Twelve magnets in a small motor's rotor need a part around them that closes their magnetic circuit and holds them against centrifugal force at 50,000 rpm. The magnets are 1.95 mm wide, 2.5 mm long and 0.018 g each, pass about 4.9 µWb each, and their outer faces lie on a 12.26 mm circle, from 0.4 to 2.9 mm below the shoulder of the rotor's cap; the cap has a spigot of the same 12.26 mm, and the aircraft's spokes begin just over 4 mm below the shoulder. The yearly need is 120,000.

Mild steel carries flux well and is cheap to turn. The ring is bored and faced from tube in one chucking, so its bore and the face that meets the cap run true, and it is blackened against rust.

A bore of 12.3 mm leaves 0.02 mm all round for adhesive on magnets and spigot. The outside is 13.5 mm, a wall of 0.6 mm. Half of each magnet's flux goes each way: 2.45 µWb over 0.6 x 3.1 mm gives 1.3 T, below saturation. A thicker wall would only add inertia.

The length of 3.1 mm covers the magnets with 0.2 mm to spare. At full speed each magnet presses outward with about 2.9 N; with the ring's own mass this gives some 12 MPa of hoop stress. The adhesive only has to keep the magnets in place.

CAD program (CadQuery, mm):

```python
"""Flux ring; z = 0 is the end away from the cap, whose shoulder sits on the end at z = RING_H."""

import cadquery as cq

BELL_D = 13.5
RING_H = 3.1
RING_BORE = 12.3  # a wall of 0.6 carries the magnets' flux below the steel's knee

ring = (
    cq.Workplane("XY")
    .circle(BELL_D / 2)
    .circle(RING_BORE / 2)
    .extrude(RING_H)
)

result = ring
```
